We need the floor of the rotator housing, 300 a year. It joins the housing to the slewing ring and carries the motor.

Datum: slewing axis, x towards the motor.
- Below: the ring's outer race, 332 mm across. Twelve M10 screws come up through it on radius 155, at 15 degrees and every 30 from there, and reach 10 mm into your part.
- On top: the motor, SAE A flange, 82.55 mm spigot at x = 81, M12 screws at y = ±53.2. Its pinion ends 44 mm below its seat. The ring's teeth begin 6 mm below the outer race's top, and we want at least 20 mm of mesh.
- On the axis: a 48 mm swivel foot passes through.
- An 8 mm stop dowel at x = -34; an M8 grease fitting at x = -108.
- Welded on top: a round wall of 160 mm outer radius and flat walls, 122 mm to each side and 133 mm behind.

It passes on 650 N m and 2.5 kN m of tipping. Grit and water reach its rim; the ring's seals and the frame below keep them out of the space inside the race.

The mesh limits the thickness: 44 - 6 - 20 leaves at most 18 mm between motor seat and race. I use 19.05 mm S355 plate, which welds well to the walls, and turn a 3 mm deep register of 332.1 mm into its underside. That leaves 16 mm and gives 22 mm of mesh.

The disc is laser-cut at 338 mm. This keeps a 3 mm rim round the race and 9 mm outside the round wall for its weld bead. The register, motor bore and threads are cut after the walls are welded on, because welding pulls the plate out of flat.

The M10 holes are blind, 14.5 mm deep, since some lie under the round wall. Their threads are 12.25 mm long for the screws' 10 mm. Their bottoms are milled flat, because a common drill's point, 2.6 mm long, would break through the 16 mm.

The centre hole is 52 mm, 2 mm clear all round the swivel's foot. Two curved windows, 66 mm wide, take out about 2.5 kg and leave an 18 mm web round the centre hole.

The model, in build123d:

```python
"""Base plate."""

from math import cos, radians, sin, tan
from build123d import *

T19 = 19.05
PITCH = {6: 1, 8: 1.25, 10: 1.5, 12: 1.75, 14: 2}
LEAD_IN = 0.5
DOWEL_PRESS = -0.02
POINT = 140
SIDES = (1, -1)


def polar(r, angle, centre=(0, 0)):
    return centre[0] + r * cos(radians(angle)), centre[1] + r * sin(radians(angle))


RING_D = 332
OUTER_BOLTS = [polar(155, 15 + 30 * k) for k in range(12)]
DOWEL_D = 8
MODULE = 3
PINION_TEETH = 18
RING_TEETH = 72
MOTOR_X = MODULE * (RING_TEETH - PINION_TEETH) / 2
MOTOR_PILOT = 82.55
MOTOR_BOLT_Y = 53.2
BASE_D, BASE_T, REGISTER, REGISTER_D = 338, T19, 3, RING_D + 0.1
BASE_HOLE_D, BASE_WINDOW = 52, (77, 72, 76, 66)
BASE_THREAD_L, BASE_DRILL_L = 12.25, 14.5
GREASE_PORT, STOP_X = polar(MODULE * RING_TEETH / 2, 180), -34  # the grease drops onto the ring's teeth


def section(outside, inside=None):
    """Half the section of a round piece, from its (diameter, z) contours."""
    inside = inside or [(0, outside[0][1]), (0, outside[-1][1])]
    with BuildSketch(Plane.XZ) as sketch:
        Polygon([(d / 2, z) for d, z in outside + inside[::-1]], align=None)
    return sketch.sketch


class Drilled(BasePartObject):
    """A hole down from the face; point: the angle of the drill's point, 180 for a flat bottom; thread: (diameter, length) of its tapped mouth."""

    def __init__(self, d, depth, thread=None, point=POINT):
        contour = [(d, -depth), (d, -thread[1]), (thread[0], -thread[1]), (thread[0], 0)] if thread else [(d, -depth), (d, 0)]
        points = [(0, 0, -depth - d / 2 / tan(radians(point / 2))), *[(a / 2, 0, z) for a, z in contour], (0, 0, 0)]
        super().__init__(Solid.revolve(Face(Wire.make_polygon(points)), 360, Axis.Z), mode=Mode.SUBTRACT)


def at(point, z_dir=(0, 0, 1), x_dir=None):
    return Location(Plane(point, x_dir=x_dir, z_dir=z_dir))


with BuildPart() as base:
    with BuildSketch():
        Circle(BASE_D / 2)
        Circle(BASE_HOLE_D / 2, mode=Mode.SUBTRACT)
        r, start, sweep, width = BASE_WINDOW
        for s in SIDES:
            SlotArc(Edge.make_three_point_arc(*[polar(r, s * (start + share * sweep)) for share in (0, 0.5, 1)]), width, mode=Mode.SUBTRACT)
    extrude(amount=BASE_T)
    revolve(section([(REGISTER_D + 2 * LEAD_IN, 0), (REGISTER_D, LEAD_IN), (REGISTER_D, REGISTER)]), Axis.Z, mode=Mode.SUBTRACT)
    with Locations((MOTOR_X, 0)):
        Hole(MOTOR_PILOT / 2)
    with Locations([(MOTOR_X, s * MOTOR_BOLT_Y) for s in SIDES]):
        Hole(6)  # M12
    with Locations(GREASE_PORT):
        Hole(4)  # M8
    with Locations((STOP_X, 0)):
        Hole((DOWEL_D + DOWEL_PRESS) / 2)
    with Locations([at((x, y, REGISTER), (0, 0, -1)) for x, y in OUTER_BOLTS]):
        Drilled(10 - PITCH[10], BASE_DRILL_L, (10, BASE_THREAD_L), point=180)

result = base.part
```
